Needed: the lower cross bar of a scissor lift's screw drive. It spans between the left and right links, swivels on them, and carries the foot of the upright lead screw.

Datum is the screw axis. The bush flanges of the links are 92.1 mm to each side. Shoulder screws with an M8 thread 13 mm long come in from both sides, and their shoulders must seat on the bar's ends. The screw's 9 mm journal runs in two 9 x 26 x 8 mm ball bearings, stacked and put in from below. A thrust collar 18 mm across reaches down from above to the upper bearing's inner ring. A motor plate is fixed underneath by M6 screws 24 mm to each side. It closes the bearing seat and takes the downward thrust, 1,500 N at most. The motor's case begins 52 mm behind the axis. Links and bar must not bind when the links sit slightly unevenly. One a year, dry indoor use.

The thrust goes from the bearings into the plate, through two M6 screws into the bar, and out to the links. So the bar is a beam with 750 N at each screw, 24 mm from the middle, and supports about 100 mm out: 57 N·m.

I use 31.8 x 25.4 mm 6061-T6 bar. The weak section is at the bearing seat, which leaves 2.9 mm of wall on each side. The stress there is about 80 MPa, a third of yield.

The seat is bored from below, 16 mm deep for both bearings and 0.015 mm under size, with a small lead-in. Above it a 20 mm hole lets the 18 mm collar reach the inner ring, and the shoulder left between keeps the bearings from moving up.

The bar is 183.6 mm long, so 0.3 mm stays free at each end. The ends are tapped M8, 16 mm deep, and the M6 threads go right through.

CAD program (build123d, mm):

```python
"""Screw bar."""

from build123d import *

IN = 25.4
SIDES = (-1, 1)
CORE = {2: 1.6, 4: 3.3, 5: 4.2, 6: 5, 8: 6.8, 10: 8.5}  # tap drills
TAP_LEAD = 4  # drilled depth beyond a blind thread
LEAD_IN = 0.4  # chamfer at the mouth of a seat and on what is pressed into it
SEAT_PRESS = 0.015  # a bearing's seat is so much under its size; a flange or a cover holds the bearing in it
SCISSOR_W = 215
LINK_T = 6
BUSH_FLANGE = 1.5
LINK_PLAY = 0.4
BAR_PLAY = 0.3
OUTER_X = SCISSOR_W / 2 - LINK_T  # inboard faces of the links
INNER_X = OUTER_X - BUSH_FLANGE - LINK_PLAY - LINK_T
FLANGE_X = INNER_X - BUSH_FLANGE  # of the inner links' bushes
BAR_X = FLANGE_X - BAR_PLAY
BAR_W, BAR_H, BAR_THREAD = 1.25 * IN, IN, 16
SCREW_BEARING_OD, SCREW_BEARING_W, SCREW_HOLE = 26, 8, 20  # two 629 bearings
MOUNT_SCREWS = 24
X = Vector(1, 0, 0)
Z = Vector(0, 0, 1)
UNDER = (Align.CENTER, Align.CENTER, Align.MAX)


def facing(point, normal, x_dir=None):
    """A place whose z axis points along the normal."""
    return Location(Plane(origin=point, z_dir=normal, x_dir=x_dir))


def tapped_hole(size, depth):
    """A blind thread with the drilled lead beyond it."""
    Hole(size / 2, depth)
    Hole(CORE[size] / 2, depth + TAP_LEAD)


def seat_hole(diameter, depth=None):
    """A bore with a lead-in at its mouth."""
    Hole(diameter / 2, depth)
    Cone(diameter / 2 - LEAD_IN, diameter / 2 + LEAD_IN, 2 * LEAD_IN, align=UNDER, mode=Mode.SUBTRACT)


bore = SCREW_HOLE
screw = 6
spacing = MOUNT_SCREWS
seat = (SCREW_BEARING_OD - SEAT_PRESS, 2 * SCREW_BEARING_W)

with BuildPart() as bar:
    Box(2 * BAR_X, BAR_W, BAR_H)
    with Locations(*[facing((side * BAR_X, 0, 0), side * X) for side in SIDES]):
        tapped_hole(8, BAR_THREAD)
    Hole(bore / 2)
    with Locations(*[(side * spacing, 0) for side in SIDES]):
        Hole(screw / 2)  # tapped through
    with Locations(facing((0, 0, -BAR_H / 2), -Z)):
        seat_hole(*seat or (bore, BAR_H))

result = bar.part
```
